A door drive slips when a hand is in the way. The slipping element is a bought tolerance ring, which needs a round seat on the motor's side. This part is that seat.

Datum: mouth of the driven hub's bore.

- Hub: bore 10 mm, 10 mm deep, with a 0.4 mm chamfer at its mouth; at its end a drill's cone narrows it to 8 mm.
- Tolerance ring: made for a 9 mm shaft in a 10 mm bore; it lies 2 to 10 mm deep.
- Motor shaft: 6 mm, with a flat 0.5 mm deep; it enters 6.5 mm past the mouth. The motor must lift off by hand, and find its way back in blind.
- Outside the mouth, 4 mm of height are free.
- Torque: 1.5 N m, either way, at slip.
- The part must not sink into the hub.
- 4,000 a year, four per robot.

Between a 6 mm shaft and a 9 mm seat only about 1.5 mm of wall remains, and the whole torque enters through a flat 3.3 mm wide. Over the 7.1 mm of engagement that the bore's chamfer leaves, 1.5 N m presses on the edge of that flat with roughly 230 MPa. That rules out plastic and soft brass; free-cutting steel bears it and turns quickly.

The outside, 9 mm across and 10 mm long, is turned and drilled in one chucking, so that the ring's seat runs true to the bore. A chamfer of 0.4 mm leads it into the ring. The ring sets the length: it ends 10 mm deep, and on a sleeve of 9 mm the seat would end at 8.6, so that 1.4 of the ring's 8 mm would hang free, and it could slip below 1.5 N m. At 10 mm the seat reaches 9.6 mm, only the ring's plain rim overhangs, and the cone in the hub still clears the sleeve's end. A collar, 12 mm across and 1 mm thick, rests on the hub's mouth and keeps the sleeve from sinking in.

The bore is then broached to a D, 6.05 mm across. The 0.05 mm of play lets the motor lift off by hand. A chamfer at the collar's end guides the shaft back in.

The part in build123d (millimetres):

```python
"""Clutch sleeve. The motor's shaft slides into its D-bore. It turns the hub through a tolerance ring, which slips at 1.5 N m: 13 to 18 N at the leaf's edge."""

from build123d import *

LEAD_IN = 0.4
SLEEVE_D, SLEEVE_L, SLEEVE_COLLAR, SLEEVE_PLAY = 9, 10, (12, 1), 0.05
SHAFT_FLAT = 0.5
MOTOR_SHAFT_D = 6
ON = (Align.CENTER, Align.CENTER, Align.MIN)


def outline(points, plane=Plane.XY):
    """A closed face through the points; a third number rounds that corner."""
    with BuildSketch(plane) as sketch:
        with BuildLine():
            Polyline(*[p[:2] for p in points], close=True)
        make_face()
        for p in points:
            if len(p) > 2 and p[2] > 0:
                fillet(sketch.vertices().sort_by_distance((*p[:2], 0))[0], p[2])
    return sketch.sketch


def d_section(d, flat):
    """A round with one flat, which faces +x at that distance from the middle."""
    with BuildSketch() as section:
        Circle(d / 2)
        with Locations((flat, 0)):
            Rectangle(d, d, align=(Align.MIN, Align.CENTER), mode=Mode.SUBTRACT)
    return section.sketch


SLEEVE_BORE, SLEEVE_FLAT = MOTOR_SHAFT_D + SLEEVE_PLAY, (MOTOR_SHAFT_D + SLEEVE_PLAY) / 2 - SHAFT_FLAT

body, (collar, high) = SLEEVE_D / 2, SLEEVE_COLLAR
with BuildPart() as sleeve:
    revolve(outline([(0, -high), (collar / 2, -high), (collar / 2, 0), (body, 0), (body, SLEEVE_L - LEAD_IN), (body - LEAD_IN, SLEEVE_L), (0, SLEEVE_L)], Plane.XZ), Axis.Z)
    extrude(d_section(SLEEVE_BORE, SLEEVE_FLAT), amount=SLEEVE_L, both=True, mode=Mode.SUBTRACT)
    with Locations((0, 0, -high)):
        Cone(SLEEVE_BORE / 2 + LEAD_IN, 0, SLEEVE_BORE / 2 + LEAD_IN, align=ON, mode=Mode.SUBTRACT)

result = sleeve.part
```
